Each robot wheel runs on free rollers, 48 to a robot and 4,800 a year. You are designing the rigid centre of one roller.

A rubber tread is bonded round it, barrel-shaped, Ø38 in the middle and Ø26 at the ends. Inside, a fixed Ø10 axle passes right through. A bronze bush at each end runs on the axle: Ø14 outside, 10 mm of body, then a flange Ø18 × 2 mm that bears on the end of your part. The flanges run between two hardened washers whose faces are 110 mm apart, and must not be nipped.

One roller can carry the wheel's full 1,200 N, anywhere along its length. Keep the weight down.

Drawn 6061-T6 tube, Ø20 outside and Ø12 inside, is nearly the finished part. It is faced to length and bored at each end, so the lathe removes little on 4,800 pieces.

The length is 105.6 mm. With two 2 mm flanges that leaves 0.2 mm at each washer. The Ø14 seats are 12 mm deep, so the 10 mm bush body never bottoms and its flange always seats. The Ø12 bore clears the axle by 1 mm all round.

With 1,200 N in the middle and bushes about 96 mm apart, the bending moment is 29 Nm and the stress about 42 MPa. Steel would be needlessly strong and add about 100 g a roller, 5 kg a robot. At the ends, Ø20 leaves 3 mm of rubber.

CAD program (CadQuery, mm):

```python
"""Roller core."""

import cadquery as cq

LEAD_IN = 0.5  # chamfer on seats, spigots and bores
ROLLER_HALF = 52.8
CORE_R, CORE_BORE_R = 10, 6
BUSH_R = 7
BUSH_LENGTH = 12

seat = ROLLER_HALF - BUSH_LENGTH
half = [(CORE_R, ROLLER_HALF), (BUSH_R + LEAD_IN, ROLLER_HALF), (BUSH_R, ROLLER_HALF - LEAD_IN), (BUSH_R, seat), (CORE_BORE_R, seat)]

result = (
    cq.Workplane("XZ")
    .polyline(half + [(r, -z) for r, z in half[::-1]])
    .close()
    .revolve(360, (0, 0, 0), (0, 1, 0))
)
```
